Two upright supports hold a drone's pump plate between its landing gear and its frame. Design one support; both are the same. Datum: the centre of its lower fixing, on the bearing face.

- Lower fixing: an M5 threaded insert, 10 mm across, in a round cross tube. Its face looks forward and 16 degrees down.
- Upper fixing: an M5 thread in the frame's level underside, 437 mm higher and 145 mm further forward.
- The support rises from the lower face, leaning 16 degrees forward.
- The pump plate lies flat against its rear face, with M5 bolts 131 and 211 mm from the datum, measured up along the support.
- Share of the load: 20 N in any direction, at the plate's middle.
- The pumps must not sway visibly.
- Spray and wash water reach it.

Make 2,000 a year.

Sway decides this part. A flat strip, 22 x 2 mm, would bend by about 34 mm under 20 N at the plate. With its edges folded into 11 mm flanges the same sheet is over 50 times as stiff and moves about 0.6 mm.

So it is a channel, laser cut and bent from 2 mm 5052-H32, which folds without cracking and resists wet chemicals once anodised. The flanges point forward and leave the rear face flat for the plate.

To meet the level frame, the top bends forward by 74 degrees into a 28 mm tab. Flanges would block that bend, so they stop 16 mm short of the corner, and the strip narrows to 12 mm there, clear of their bends. All holes are 5.5 mm and cut through the web or the tab. Below the lower fixing the channel runs on by 32 mm.

CAD program (OpenSCAD, mm):

```openscad
/* Stay, drawn lying: from the brief's datum, X runs up along the support and Z points forward, the way its flanges do. */

$fn = 96;
eps = 0.01;

SIDES = [1, -1];
CLEAR = 5.5;  // clearance hole, M5
FRAME_Z = 590;
BEAM_H = 80;
FRAME_BOTTOM = FRAME_Z - BEAM_H / 2;
LEG_D = 35;
BRACE_Z = 118;
RIVET_NUT_HEAD = 1;  // M5, in the rear brace: its head's height
STAY_W = 22;
STAY_FLANGE = 11;
STAY_T = 2;
STAY_LEAN = 16;
STAY_TAB = 28;
STAY_PAST = 32;
PLATE_AT = 171;
PLATE_BOLTS = 80;

STAY_FOOT_Z = BRACE_Z - sin(STAY_LEAN) * (LEG_D / 2 + RIVET_NUT_HEAD);  // where the stays lie on the rear brace's rivet nuts
STAY_L = (FRAME_BOTTOM - STAY_FOOT_Z) / cos(STAY_LEAN);
STAY_SCREW = STAY_TAB - 8;  // along the tab, from the bend

STAY_HOLES = [0, for (s = SIDES) PLATE_AT + s * PLATE_BOLTS / 2];
STAY_CHANNEL = [-STAY_PAST, STAY_L - 16];  // where its flanges begin and end
STAY_NECK = STAY_W - 4 * STAY_T - 2;

t = STAY_T;
y = STAY_W / 2 - STAY_T / 2;
turn = 90 - STAY_LEAN;
apex = [STAY_L - t / 2 * tan(turn / 2), t / 2];
tip = [STAY_L, 0] + STAY_TAB * [cos(turn), sin(turn)];

function right_of(heading) = [sin(heading), -cos(heading)];

// A line through corners that turn left, rounded with that radius, then shifted to its right.
function rounded_line(points, radius, shift) =
    let (
        last = len(points) - 1,
        steps = ceil($fn / 4),
        headings = [for (i = [0 : last - 1])
            let (d = points[i + 1] - points[i]) atan2(d.y, d.x)]
    )
    [
        points[0] + shift * right_of(headings[0]),
        for (i = [1 : last - 1])
            let (
                from = headings[i - 1],
                bend = headings[i] - from,
                centre = points[i] - radius / cos(bend / 2) * right_of(from + bend / 2)
            )
            for (s = [0 : steps])
                centre + (radius + shift) * right_of(from + bend * s / steps),
        points[last] + shift * right_of(headings[last - 1])
    ];

// The edge of a bent sheet: a middle line through corners, with that inside radius.
module bent_strip(points, thickness, radius) {
    middle = radius + thickness / 2;
    outside = rounded_line(points, middle, thickness / 2);
    inside = rounded_line(points, middle, -thickness / 2);
    polygon(concat(outside, [for (i = [len(inside) - 1 : -1 : 0]) inside[i]]));
}

module channel() {
    translate([STAY_CHANNEL[0], 0, 0])
        rotate([90, 0, 90])
            linear_extrude(STAY_CHANNEL[1] - STAY_CHANNEL[0])
                bent_strip([[-y, STAY_FLANGE], [-y, t / 2], [y, t / 2], [y, STAY_FLANGE]], t, t);
}

module tab() {
    rotate([90, 0, 0])
        linear_extrude(STAY_NECK, center = true)
            bent_strip([[STAY_CHANNEL[1] - eps, t / 2], apex, tip + t / 2 * [-sin(turn), cos(turn)]], t, t);
}

module screw_hole() {
    translate([0, 0, -1])
        cylinder(d = CLEAR, h = t + 2);
}

difference() {
    union() {
        channel();
        tab();
    }
    for (x = STAY_HOLES)
        translate([x, 0, 0])
            screw_hole();
    translate([STAY_L, 0, 0])
        rotate([0, -turn, 0])
            translate([STAY_SCREW, 0, 0])
                screw_hole();
}
```
